Two 6 mm air hoses for a gripper's turning cylinder would chafe on the beam below it, so they need a small support to be tied to. An upright steel plate, 12.7 mm thick, stands on the beam's front face; its left edge, 26 mm high, starts 7 mm below the top of the beam and is the place to attach. The beam is 38.1 mm square and reaches back from the plate's rear face. Above the beam's top, 55 mm are free up to the cylinder. The hoses weigh next to nothing, but someone may lean on the support. Quantity: 60 a year, for dry halls.

A flat tongue welded to the upright's edge is all this takes. It is laser-cut from 9.53 mm S235, the same kind of steel as its neighbour, and thick enough to be leaned on.

Only 12.7 mm of its width is welded. In 4.76 mm plate, that section (12.7 × 4.76² / 6 = 48 mm³) would reach its yield point of 235 MPa under 133 N at the free end, 85 mm out; a leaning hand can bring 300 N. In 9.53 mm plate, welded above and below, it has 12.7 × 9.53² / 6 = 192 mm³, and 300 N cause 133 MPa. The upright's edge rises 3.5 mm above the tongue, which leaves room for a 3 mm fillet weld.

The tongue reaches 85 mm along the beam. Across it is 28.7 mm wide: 12.7 mm meets the full thickness of the upright, and the other 16 mm extends back over the beam, where the hoses would otherwise lie.

Two 6 mm holes, 20 mm apart, take one hose tie looped through both. They sit near the free end, 50 and 70 mm from the weld. The two outer corners are rounded to 5 mm and the edges deburred, so that the part doesn't cut what it should protect.

The part in FreeCAD (millimetres):

```python
"""Hose shelf. Keeps the turning cylinder's hoses off the beam.

x = 0 is the upright's left edge, y = 0 its rear face (y points back over the beam), and z = 0 the tongue's underside, 6 mm above the beam's top.
"""

import FreeCAD as App
import Part
from FreeCAD import Vector

T10 = 9.53
T13 = 12.7

holes = [Part.makeCylinder(6 / 2, T10 + 2, Vector(x, y, -1))
         for x, y in [(-70, 2), (-50, 2)]]  # for hose ties

plate = Part.makeBox(85, 16 + T13, T10, Vector(-85, -T13, 0))  # bears a leaning hand
corners = [e for e in plate.Edges
           if abs(e.CenterOfMass.x + 85) < 1e-3 and abs(e.CenterOfMass.z - T10 / 2) < 1e-3]
plate = plate.makeFillet(5, corners)

result = plate.cut(holes)
Part.show(result)
```
